- Job: close the front of a robot joint's case and hold the outer race of its output bearing.
- Datum: the case's front face, z = 0, with z running back.
- Bearing: outer race Ø41, inside Ø35.8, from z = 1.8 to 6.8. Its inner race, Ø34.4, and an output flange of Ø33 turn inside it.
- Gear housing behind: Ø53, front face at z = 5, with a bore of Ø42.8 down to z = 6.75. It has four M2.5 threads on Ø47 at 45° + 90° steps.
- The customer's M3 screws pass through to that housing on Ø47: eight at 22.5° + 45° steps, four at 0° + 90° steps. Nothing on the case may stand proud of z = 0.
- The bearing must sit central to the housing's bore within 0.02 mm.
- Worst load: 1.89 kN of thrust forwards, or 28 N m of tilt.
- Indoor use, often handled. 2,000 a year.

The ring has to centre the bearing and pull it tight against the housing. I turn it from 6061-T6 and cut the Ø40.995 bearing seat and the Ø42.79 spigot in one chucking, which keeps them concentric. Then it is drilled, and anodised with seat and spigot masked. A film of 10 µm would add about 0.01 to the spigot, which is all its play, and take as much from the seat, which would triple the 0.005 grip on the race.

A lip 1.8 thick, open to Ø38, bears on the front of the race only. Allowing for the race's chamfer, 1.89 kN presses on about 148 mm², or 13 MPa. The spigot stops at z = 6.65, short of the housing's floor, so the screws clamp the race and not the spigot.

The M2.5 heads sit in counterbores 2.7 deep. A 2.5 high head then lies 0.2 below the face, and 2.3 mm of metal remains under it. For the customer's screws there are eight Ø3.4 and four Ø4 holes. The M2.5 screws in their Ø2.7 holes can hold the ring 0.1 off its clocking. Holes of Ø3.1 would leave an M3 screw only 0.05 to each side, so it could miss its thread. Ø3.4 leaves 0.2, and so 0.1 for errors in the holes' places.

The model, in build123d:

```python
"""Front ring."""

from build123d import *

OD = 53
RING_T = 5
EDGE, SEAM, BREAK = 0.3, 0.2, 0.1  # chamfers: lead-ins and free edges; seams and narrow rims; the mouths of holes
SLIP = 0.01
LIGHT_PRESS = 0.005  # grip on the tight ring of a thin bearing
GAP = 0.15  # left open beside a clamped part, so that the screws bear on it
CLEAR = {2: 2.2, 2.5: 2.7, 3: 3.2, 4: 4.2}
HEAD_SEAT_D = 4.8  # counterbore or pocket for an M2.5 head
XR_OD = 41
XR_W = 5
XR_AT = 1.8
XR_BACK_AT, XR_SEAT_D = XR_AT + XR_W, XR_OD - LIGHT_PRESS
RING_OPENING, RING_PCD = 38, 47
RING_SCREW_TURN = 45
RING_SCREW_SEAT = 2.7
SMALL_HOLE_D, LARGE_HOLE_D = 3.4, 4  # for M3, with room for the ring's play in clocking
EIGHT_TURN = 22.5  # the eight small holes lie midway between the others
RING_SPIGOT_D = 42.8


def section(*corners):
    """Half section of a round piece, from corners (diameter, z)."""
    with BuildSketch(Plane.XZ) as half:
        Polygon(*[(d / 2, z) for d, z in corners], align=None)
    return half.sketch


def rims(piece, *corners):
    """The circular edges at corners (diameter, z)."""
    circles = piece.edges().filter_by(GeomType.CIRCLE)
    return [e for e in circles if any(abs(2 * e.radius - d) < 1e-3 and (e.arc_center - Vector(0, 0, z)).length < 1e-3 for d, z in corners)]


def mouths(piece, d, z):
    """The edges of the holes of one diameter in the face at z."""
    return [e for e in piece.edges().filter_by(GeomType.CIRCLE) if abs(2 * e.radius - d) < 1e-3 and abs(e.arc_center.Z - z) < 1e-3]


end = XR_BACK_AT - GAP
spigot = RING_SPIGOT_D - SLIP
with BuildPart() as ring:
    revolve(section((RING_OPENING, 0), (OD, 0), (OD, RING_T), (spigot, RING_T), (spigot, end), (XR_SEAT_D, end), (XR_SEAT_D, XR_AT),
                    (RING_OPENING, XR_AT)), Axis.Z)
    chamfer(rims(ring, (OD, 0), (XR_SEAT_D, end)), EDGE)
    chamfer(rims(ring, (OD, RING_T), (RING_OPENING, 0), (spigot, end)), SEAM)
    with PolarLocations(RING_PCD / 2, 4, RING_SCREW_TURN):
        Hole(CLEAR[2.5] / 2)
        Hole(HEAD_SEAT_D / 2, RING_SCREW_SEAT)
    with PolarLocations(RING_PCD / 2, 8, EIGHT_TURN):
        Hole(SMALL_HOLE_D / 2)
    with PolarLocations(RING_PCD / 2, 4):
        Hole(LARGE_HOLE_D / 2)
    chamfer(mouths(ring, SMALL_HOLE_D, 0), BREAK)

result = ring.part
```
